A suction-held window cleaning robot has a raised handle with a notch in each side. This part fills a notch, gives the fingers a hold and lets the fan's damp exhaust out. 100,000 are needed a year.

Datum: the notch's mid-length, the handle's centre plane (Y) and the notch's floor (Z, upward).
- Notch: 139 mm long at the floor, end corners of 5 mm radius; back wall at Y 23.0, leaning 2.5° toward the centre plane.
- The handle's side leans 29° and meets the floor at Y 31.3 at mid-length; it follows the crown's arch, and so draws in to about Y 27 at the notch's ends. The crown is a sphere of 305 mm radius, 15.8 mm above the floor at its top. Stay inside both.
- Air slot in the floor: 74 x 3.4 mm, centred on Y 27.45.
- Two 2.2 mm holes at X ±44, Y 25.7, through the 1.8 mm floor, whose underside is open during assembly.
- At least 45 mm² of air passage; nothing thicker than 2 mm may enter.
- Carries 6 N when the robot is lifted; must not rattle or come off in a parcel.

The part has to be a finger hold and an air outlet at once, in a visible place. Moulded ABS gives the curved skin, the holes and the fixings in one shot.

It rests on the notch's floor with 0.15 mm of play at back and ends. Its outside follows the handle's side, and its top stays 1.6 mm below the crown. A scoop over the middle 100 mm curves up against the back wall, which gives the fingertips a steeper face than the handle's side; nearer the ends the side has drawn in so far that the scoop misses it. Round the holes a sunk field takes away the scoop's foot and leaves a floor 1.3 mm thick.

Left solid, the part would be up to 4.6 mm thick beyond both ends of that field, against the floor's 1.3 mm, and its visible face would show sink marks. Both ends are therefore cored from beneath to a skin of about 1.5 mm. The hollow is open toward the notch's back wall, where it isn't seen: a second wall there would meet the leaning skin in a wedge 2.6 mm thick. The thickest place left is the wall behind the field, about 2.5 mm, which thins gradually toward its top.

The air leaves through 29 holes of 1.5 mm: 29 x 1.77 = 51 mm². They stand in two staggered rows, 15 and 14 at 5 mm pitch, so that all of them lie over the 3.4 mm slot. Each flares by 0.35 mm at the top.

Two flat pegs, 1 x 1.7 mm, pass through the holes in the floor and are headed hot underneath. That leaves no screw in sight and nothing to work loose. In the hollow ends each peg hangs from a 1 mm web and is no thicker than its foot. A round 2 mm peg would stand out on both sides of the web and trap the mould's core, and a web as thick as that peg would mark the skin again. Each peg is moulded to stand 4 mm out of the floor, which gives 6.8 mm³: 5.1 for the head, and the rest to run into the hole round the peg. Even if one peg takes all 6 N, on 1.7 mm², that is 3.5 MPa, and ABS bears about 40.

The model, in build123d:

```python
"""Grille. X and Y run from the brief's datum; Z starts 64.2 mm below the notch's floor."""

from functools import cache
from math import atan2, cos, degrees, radians, sin, sqrt, tan
from build123d import *

DISC_X = 73
END_R, WAIST = 67, 60
WAIST_R = (DISC_X**2 + WAIST**2 - END_R**2) / (2 * (END_R - WAIST))
WAIST_ANGLE = degrees(atan2(DISC_X, WAIST + WAIST_R))
SEAM_Z = 38.5
SHOULDER_Z = 55.5
DECK_Z = 58.5
TOP_Z = 80
SHOULDER_INSET = 2.2
DECK_INSET = 5.2
SHOULDER_R = 2
DECK_R = 330
REVEAL = 0.4
ARCH_R, ARCH_SPAN, CROWN_Y, FLANK_ANGLE, CROWN_EDGE, ARCH_BLEND = 305, 22, 23, 29, 2.5, 4
DRAFT = 1
CORE_INSET = 48
GRILLE_X, GRILLE_Z, GRILLE_RISE, GRILLE_BACK, GRILLE_DROP, GRILLE_PLAY = 69.5, 64.2, 5, 23.2, 1.6, 0.15
LEDGE_X, LEDGE_Y, LEDGE_SLANT, GRILLE_T, POCKET_WALL = 37.5, 25.4, 55, 1.3, 1.8
VENTS, VENT_PITCH, VENT_D, VENT_SINK, VENT_ROWS = 15, 5, 1.5, 0.35, (28.2, 26.7)
PEG_X, PEG_Y, PEG_T, PEG_W = 44, 25.7, 1, 1.7  # PEG_T: no more than the web's foot, or the peg traps the mould's core
SKIN, WEB = 1.5, 1.35  # the hollow ends' wall, and the pegs' webs, which thin to 1 at the foot
CUT = Mode.SUBTRACT


def turned(points, mode=Mode.ADD):
    """An outline of (r, z) revolved about Z, at each of the current locations."""
    with BuildPart() as feature:
        with BuildSketch(Plane.XZ):
            Polygon(*points, align=None)
        revolve(axis=Axis.Z)
    add(feature.part, mode=mode)


def post(d, root, tip, mode=Mode.ADD, draft=DRAFT):
    """A boss or cored hole, d across at its tip and wider toward its root."""
    turned([(0, root), (d / 2 + abs(tip - root) * tan(radians(draft)), root), (d / 2, tip), (0, tip)], mode)


def drafted(face, root, tip, mode=Mode.ADD, draft=DRAFT):
    """A flat outline drawn from the height root to the height tip; it narrows on the way."""
    with BuildPart() as feature:
        extrude(Pos(Z=root) * (face if face.normal_at().Z > 0 else -face), amount=abs(tip - root), taper=draft)
        if tip < root:
            mirror(about=Plane.XY.offset(root), mode=Mode.REPLACE)
    add(feature.part, mode=mode)


def oblong(x, y, length, width, r=0):
    with BuildSketch() as s, Locations((x, y)):
        RectangleRounded(length, width, r) if r else Rectangle(length, width)
    return s.face()


def peg(thick, wide, root, under, staked):
    """A flat peg that hangs from root through a wall whose far face is at under, and is headed hot there."""
    drafted(oblong(0, 0, thick, wide), root, under if staked else under - 4, draft=0)
    if staked:
        post(3, under, under - 0.6, draft=25)


def plan(inset):
    """The waisted outline of the shell, drawn in by inset."""
    r, waist = END_R - inset, WAIST - inset
    x, y = DISC_X - r * sin(radians(WAIST_ANGLE)), r * cos(radians(WAIST_ANGLE))
    with BuildSketch() as s:
        with BuildLine():
            for k in (1, -1):
                ThreePointArc((k * x, k * y), (k * (DISC_X + r), 0), (k * x, -k * y))
                ThreePointArc((k * x, -k * y), (0, -k * waist), (-k * x, -k * y))
        make_face()
    return s.face()


def shell_body(profile):
    """A section of (inset, z) carried round the two ends and the two waists, with the middle filled."""
    low, high = profile.bounding_box().min.Y, profile.bounding_box().max.Y
    edge = Pos(DISC_X, 0) * Rot(Z=90 + WAIST_ANGLE) * Plane((END_R, 0, 0), x_dir=(-1, 0, 0), z_dir=(0, 1, 0)).location * profile
    with BuildPart() as p:
        end = revolve(edge, Axis((DISC_X, 0, 0), (0, 0, -1)), 180 + 2 * WAIST_ANGLE, mode=Mode.PRIVATE)
        waist = revolve(edge, Axis((0, WAIST + WAIST_R, 0), (0, 0, -1)), 2 * WAIST_ANGLE, mode=Mode.PRIVATE)
        drafted(plan(CORE_INSET), low, high, draft=0)
        with PolarLocations(0, 2):
            add([end, waist])
    return p.part


def deck_z(inset):
    return DECK_Z + sqrt(DECK_R**2 - (END_R - inset) ** 2) - sqrt(DECK_R**2 - (END_R - DECK_INSET) ** 2)


def arch(wall):
    """The raised handle: a domed crown between two leaning flanks."""
    r, foot = ARCH_R - wall, ARCH_R - 26
    crown = CROWN_Y - wall * tan(radians(45 - FLANK_ANGLE / 2))
    edge = sqrt(r * r - crown * crown)
    wide = crown + (edge - foot) * tan(radians(FLANK_ANGLE))
    with BuildPart() as p:
        with BuildSketch(Plane((0, 0, TOP_Z - ARCH_R), x_dir=(0, 1, 0), z_dir=(cos(radians(ARCH_SPAN)), 0, sin(radians(ARCH_SPAN))))) as s:
            with BuildLine():
                ThreePointArc((-crown, edge), (0, r), (crown, edge))
                Polyline((crown, edge), (wide, foot), (-wide, foot), (-crown, edge))
            make_face()
            fillet(s.vertices().group_by(Axis.Y)[-1], max(CROWN_EDGE - wall, 1))
        revolve(axis=Axis((0, 0, TOP_Z - ARCH_R), (0, 1, 0)), revolution_arc=2 * ARCH_SPAN)
        split(bisect_by=Plane.XY.offset(SHOULDER_Z))
    return p.part


@cache
def cover_body(wall=0):
    """The cover as one solid; with a wall, the room inside it."""
    low = SEAM_Z + REVEAL - wall
    shoulder, deck = (SHOULDER_INSET + wall, SHOULDER_Z - 0.4 * wall), (DECK_INSET + 0.4 * wall, deck_z(DECK_INSET + 0.4 * wall) - wall)
    with BuildSketch() as s:
        with BuildLine():
            Polyline((CORE_INSET, deck_z(CORE_INSET) - wall), (CORE_INSET, low), (0.87 * wall, low), shoulder, deck)
            ThreePointArc(deck, (25, deck_z(25) - wall), (CORE_INSET, deck_z(CORE_INSET) - wall))
        make_face()
        fillet([s.vertices().sort_by_distance((*corner, 0))[0] for corner in (shoulder, deck)], SHOULDER_R - wall / 2)
    with BuildPart() as p:
        add(shell_body(s.face()))
        add(handle := arch(wall))
        if not wall:
            foot = [e for e in p.edges() if DECK_Z < (e @ 0.5).Z < deck_z(CORE_INSET) and handle.shell().distance_to(e @ 0.5) < 0.01]
            fillet(foot, ARCH_BLEND)
    return p.part


@cache
def grille_pocket(grow=0):
    """The notch in the arch's +Y flank that a grille fills."""
    x, z, back = GRILLE_X + grow, GRILLE_Z - grow, GRILLE_BACK - grow
    with BuildPart() as p:
        with BuildSketch(Plane.XZ) as side:
            Polygon((-x, z), (x, z), (x + 2, TOP_Z + 4), (-x - 2, TOP_Z + 4), align=None)
            fillet(side.vertices().group_by(Axis.Y)[0], GRILLE_RISE + grow)
        extrude(amount=-40)
        drafted(oblong(0, back - 1 + 15, 2 * x + 1.6, 30, 5 + grow), TOP_Z + 3, z - 1, Mode.INTERSECT, 2.5)
    return p.part


def crown(proud):
    """What lies under the arch's crown, raised by proud."""
    return Solid.make_sphere(ARCH_R + proud, Plane((0, 0, TOP_Z - ARCH_R), x_dir=(0, 0, -1), z_dir=(0, 1, 0)))


def grille_blank():
    return Pos(Z=-GRILLE_PLAY) * grille_pocket(-GRILLE_PLAY)


staked = True

floor = GRILLE_Z + GRILLE_T
with BuildSketch() as field, Locations((0, LEDGE_Y + 7.8)):  # the sunk field round the holes, with slanted ends
    Trapezoid(2 * LEDGE_X + 6, 8, LEDGE_SLANT, align=(Align.CENTER, Align.MIN), rotation=180)
    fillet(field.vertices().group_by(Axis.Y)[0], 1.5)
with BuildSketch() as middle, Locations((0, LEDGE_Y + 7.8)):  # the part between the hollow ends; it leaves a wall at each end of the field
    Trapezoid(2 * LEDGE_X + 6 + 2 * SKIN / sin(radians(LEDGE_SLANT)), 16, LEDGE_SLANT, align=(Align.CENTER, Align.MIN), rotation=180)
with BuildPart() as p:
    add(grille_blank())
    add(cover_body(), mode=Mode.INTERSECT)
    add(crown(-GRILLE_DROP), mode=Mode.INTERSECT)
    with BuildSketch(Plane.YZ) as scoop:  # for the fingers
        with BuildLine():
            ThreePointArc((GRILLE_BACK + 0.9, TOP_Z), (GRILLE_BACK + 2.5, floor + 4.5), (GRILLE_BACK + 6.5, floor + 0.3))
            Polyline((GRILLE_BACK + 6.5, floor + 0.3), (40, floor + 0.3), (40, TOP_Z), (GRILLE_BACK + 0.9, TOP_Z))
        make_face()
    extrude(amount=GRILLE_X + 2, both=True, mode=CUT)
    with BuildPart(mode=Mode.PRIVATE) as room:  # the hollow in both ends, open beneath and toward the notch's back wall
        add(arch(SKIN))
        drafted(oblong(0, GRILLE_BACK + 5, 2 * GRILLE_X - 5, 20), GRILLE_Z - 1, TOP_Z, Mode.INTERSECT)
        extrude(Pos(0, -SKIN * cos(radians(FLANK_ANGLE)), -SKIN * sin(radians(FLANK_ANGLE))) * scoop.sketch, amount=GRILLE_X + 2, both=True, mode=CUT)
        drafted(middle.face(), TOP_Z, GRILLE_Z - 2, CUT)
        with Locations((PEG_X, 0), (-PEG_X, 0)):  # webs that carry the pegs
            drafted(oblong(0, GRILLE_BACK + 5, WEB, 22), TOP_Z, GRILLE_Z - 2, CUT, 0.6)
    add(room.part, mode=CUT)
    drafted(field.face(), TOP_Z - 3, floor, CUT)
    for row, y in enumerate(VENT_ROWS):
        with Locations((0, y)), GridLocations(VENT_PITCH, 0, VENTS - row, 1):
            turned([(0, GRILLE_Z), (VENT_D / 2, GRILLE_Z), (VENT_D / 2, floor - VENT_SINK), (VENT_D / 2 + VENT_SINK, floor), (0, floor)], CUT)
    with Locations((PEG_X, PEG_Y), (-PEG_X, PEG_Y)):
        peg(PEG_T, PEG_W, GRILLE_Z, GRILLE_Z - POCKET_WALL, staked)

result = p.part
```
